Design the seat for a drone's lift-out battery. Origin: centre of the pack, on top of the frame plate; X forward, Z up.

The pack is 216 × 136 × 73 mm, weighs 4.2 kg and rides with its base at Z = 5 mm. An upright rib stands 3 mm out from the middle of each end, from the base up: 10 mm wide in front, 16 mm at the rear. The front tower's groove takes only the narrow one. Four foam pads, 80 × 8 × 3 mm, lie at (±52, ±63.5) and are squeezed to 2 mm. A lock tower stands at each end: 28 mm wide, from X = ±108.5 to ±129, its foot at Z = 14 mm, with screw holes from below at (±121, ±8). Each tower may pull up with 89 N.

The plate offers M3 threads at (98, ±55) and (-87, ±55). A 16 × 44 mm connector rises through the floor at X = -93. Cables need the floor open from X = -46 to 75, Y within ±49. Two screw heads, 5.7 mm across and 1.65 mm high, stand on the plate at (9, ±55). Two 2 mm cords from the hatch are tied at (-12, ±76). We build 100 a year.

So many seats in one light piece, 100 times a year, point to sintered PA12. The pack gets 0.5 mm of play inside 2 mm walls, 16 mm high. Its ribs enter grooves 16.5 mm wide, where the rear one has only 0.25 mm to each side. The pads lie on a 3 mm floor, so at 2 mm thick they carry the pack at Z = 5. Ledges at Z = 4.5 catch it if the pads give further.

The middle of the floor is cut away for the connector, cables and screw heads, which also saves weight.

The towers pull outside the screws. At each end a box beam, 12.5 × 16 mm with 1.3 mm walls, takes that pull across to them. Over a 110 mm span, 89 N gives 2.4 N m and about 9 MPa. The beams are open at their ends, so powder can be cleared. The tower feet sit in shallow recesses, and side lugs with 2.6 mm holes take the cords.

The part in build123d (millimetres):

```python
"""Battery tray."""

from build123d import *

M3_CLEAR = 3.4
TRAY_SPACERS = [(x, y) for x in (-115, 70) for y in (55, -55)]
SEAM_GAP = 2
STAY_EYE = (-12, 76)
CORD_HOLE = 2.6
BATTERY_X = -28
BATTERY_L = 216
BATTERY_W = 136
BATTERY_H = 73
RIB_DEPTH, RIB_WIDTHS = 3, (10, 16)  # front and rear: a pack the wrong way round stops on the front tower
TRAY_FLOOR, TRAY_WALL, TRAY_H, BATTERY_PLAY = 5, 2, 16, 0.5
PAD_PROUD = 0.5
LOCK_X = 121
TOWER_X, TOWER_W, TOWER_SCREWS = (BATTERY_L / 2 + BATTERY_PLAY, LOCK_X + 8), 28, [(LOCK_X, 8), (LOCK_X, -8)]
TOWER_Z = (TRAY_H - 2, TRAY_FLOOR + BATTERY_H)
CUT = Mode.SUBTRACT


def shifted(spots, dx=0, dy=0):
    return [(x + dx, y + dy) for x, y in spots]


def posts(spots, d, z0, z1, mode=Mode.ADD):
    """Upright bosses or holes."""
    add([Solid.make_cylinder(d / 2, z1 - z0, Plane((x, y, z0))) for x, y in spots], mode=mode)


def block(xs, ys, zs, r=0, mode=Mode.ADD):
    """A pad or pocket between limits, with upright corners of radius r."""
    xs, ys, zs = sorted(xs), sorted(ys), sorted(zs)
    box = Solid.make_box(xs[1] - xs[0], ys[1] - ys[0], zs[1] - zs[0], Plane((xs[0], ys[0], zs[0])))
    add(box.fillet(r, box.edges().filter_by(Axis.Z)) if r else box, mode=mode)


def about(width, middle=0):
    return middle - width / 2, middle + width / 2


def rib_groove(width):
    block((0, TOWER_X[0] + RIB_DEPTH), about(width + BATTERY_PLAY), (TRAY_FLOOR - PAD_PROUD, TOWER_Z[1]), mode=CUT)


length, width = BATTERY_L + 2 * BATTERY_PLAY, BATTERY_W + 2 * BATTERY_PLAY
screws = shifted(TRAY_SPACERS, -BATTERY_X)
with BuildPart() as p:
    block(about(length + 2 * TRAY_WALL), about(width + 2 * TRAY_WALL), (0, TRAY_H), 10)
    block(about(length), about(width), (TRAY_FLOOR - SEAM_GAP, TRAY_H), 8, CUT)
    block((-80, 91), about(width - 20), (0, TRAY_FLOOR), 12, CUT)
    block(about(length - 8), about(90), (0, TRAY_FLOOR), 4, CUT)
    with PolarLocations(0, 2):  # seats of the towers, on box beams that take the locks' pull to the screws
        block((TOWER_X[0], LOCK_X), about(width - 16), (0, TRAY_H))
        block((TOWER_X[0] + 1.3, LOCK_X - 1.3), about(width - 16), (1.3, TRAY_H - 1.3), mode=CUT)
        block((TOWER_X[0], TOWER_X[1] + TRAY_WALL), about(TOWER_W + 2 * TRAY_WALL), (0, TRAY_H))
        block((TOWER_X[0], TOWER_X[1] + 0.3), about(TOWER_W + 0.6), TOWER_Z, mode=CUT)
        block((TOWER_X[0] - 4, TOWER_X[0]), about(80), (0, TRAY_FLOOR - PAD_PROUD))  # the pack lands here when its pads give
        rib_groove(RIB_WIDTHS[1])
        posts(TOWER_SCREWS, M3_CLEAR, 0, TRAY_H, CUT)
        block((TOWER_X[0] + RIB_DEPTH + TRAY_WALL, TOWER_X[1]), about(TOWER_W), (0, TOWER_Z[0] - 3), 2, CUT)
    for s in (1, -1):  # eyes for the hatch's check cords
        block(about(12, STAY_EYE[0]), (s * (width / 2 + 1), s * (STAY_EYE[1] + 4)), (TRAY_H - 6, TRAY_H))
        posts([(STAY_EYE[0], s * STAY_EYE[1])], CORD_HOLE, 0, TRAY_H, CUT)
    posts(screws, M3_CLEAR, 0, TRAY_FLOOR, CUT)
    posts(screws, 7, TRAY_WALL, TRAY_FLOOR, CUT)

result = p.part
```
